An acetal track wheel has to be driven by a 14.98 mm stainless shaft with a 5 × 5 × 28 mm key that stands 2 mm proud. This part joins them, and passes the end screw's clamping force on to the shaft's bearings. Its inner end bears on a 20 mm spacer ring; count from there outward. The shaft ends at 28.5 mm, and the end screw's 18 mm washer must press on this part, not on the shaft. The wheel has a 44 mm recess whose floor is at 8 mm, four M5 threads in that floor on a 34 mm circle, and a 24 mm bore from there to its outer face at 29 mm. A fixed bearing housing, 40 mm across, ends 2 mm before the spacer's face. Peak torque is 13.5 N m. Splash water gets in. Make 400 a year.

At peak torque the key pushes with 13.5 / 0.0075 = 1,800 N. On 28 × 2 mm of flank that is 32 MPa, which would make plastic creep but is easy for 6061-T6. I turn the part, broach a keyway and anodise it.

It is 29 mm long, 0.5 more than the shaft, so the washer clamps it against the spacer and the path to the bearings is all metal.

A 43.7 mm flange, 5 thick, lies against the recess floor and takes four screws through 5.5 mm holes. It begins 3 mm from the inner end, because the 2.75 mm button heads have to turn past the fixed housing.

Beyond the flange a 23.96 mm nose centres the wheel over 21 mm. The keyway reaches 9.8 mm from the axis and leaves 1.9 mm of nose at its corners, where the wheel's bore surrounds it.

The model, in OpenSCAD:

```openscad
// Wheel hub.

$fn = 96;

CLEAR_5 = 5.5;  // clearance hole
BOX_X = 214;
TRACK_X = 270;
WHEEL_W = 78;
WHEEL_X = TRACK_X - WHEEL_W / 2;
PLATE_T = 5;
PLATE_X = BOX_X + PLATE_T;
B6002 = [15, 32, 9, 20.4];
HOUSING_SEAT = 27;
SPACER_L = 8;
HUB_X = PLATE_X + HOUSING_SEAT + 2 * B6002[2] + 2 * SPACER_L;  // where the drive wheel's hub begins
WHEEL_HUB_D = 24;
WHEEL_HUB_FLANGE = [3, 8];
WHEEL_HUB_PCD = 34;
WHEEL_RECESS = 44;
SLIP = 0.02;  // off a journal that is pushed in by hand
WHEEL_KEY = [5, 28];  // DIN 6885 B: width, length

BREAK = 0.5;  // lead-in chamfer
eps = 0.01;

// The outline of cylinders [diameter, up to], with a lead-in at both ends.
function stepped(start, steps, inside = false, lead = BREAK) =
    let (
        way = inside ? lead : -lead,
        last = len(steps) - 1,
        r0 = steps[0][0] / 2,
        r1 = steps[last][0] / 2,
        end = steps[last][1]
    )
    [
        [r0 + way, start],
        [r0, start + lead],
        for (i = [0 : 1 : last - 1]) each [
            [steps[i][0] / 2, steps[i][1]],
            [steps[i + 1][0] / 2, steps[i][1]]
        ],
        [r1, end - lead],
        [r1 + way, end]
    ];

function reversed(points) = [for (i = [len(points) - 1 : -1 : 0]) points[i]];

module turned(outside, inside) {
    rotate_extrude()
        polygon(concat(outside, reversed(inside)));
}

WHEEL_HUB_L = WHEEL_X + WHEEL_W - HUB_X;
WHEEL_HUB_OUTSIDE = stepped(0, [
    [WHEEL_HUB_D, WHEEL_HUB_FLANGE[0]],
    [WHEEL_RECESS - 0.3, WHEEL_HUB_FLANGE[1]],
    [WHEEL_HUB_D - 2 * SLIP, WHEEL_HUB_L]
]);
WHEEL_HUB_INSIDE = stepped(0, [[B6002[0], WHEEL_HUB_L]], inside = true);
WHEEL_KEYWAY = B6002[0] / 2 + 2.3;

module hub() {
    difference() {
        turned(WHEEL_HUB_OUTSIDE, WHEEL_HUB_INSIDE);

        translate([0, -WHEEL_KEY[0] / 2, -eps])
            cube([WHEEL_KEYWAY, WHEEL_KEY[0], WHEEL_HUB_L + 2 * eps]);

        for (a = [45 : 90 : 315])
            rotate([0, 0, a])
                translate([WHEEL_HUB_PCD / 2, 0, -eps])
                    cylinder(d = CLEAR_5, h = WHEEL_HUB_L + 2 * eps);
    }
}

hub();
```
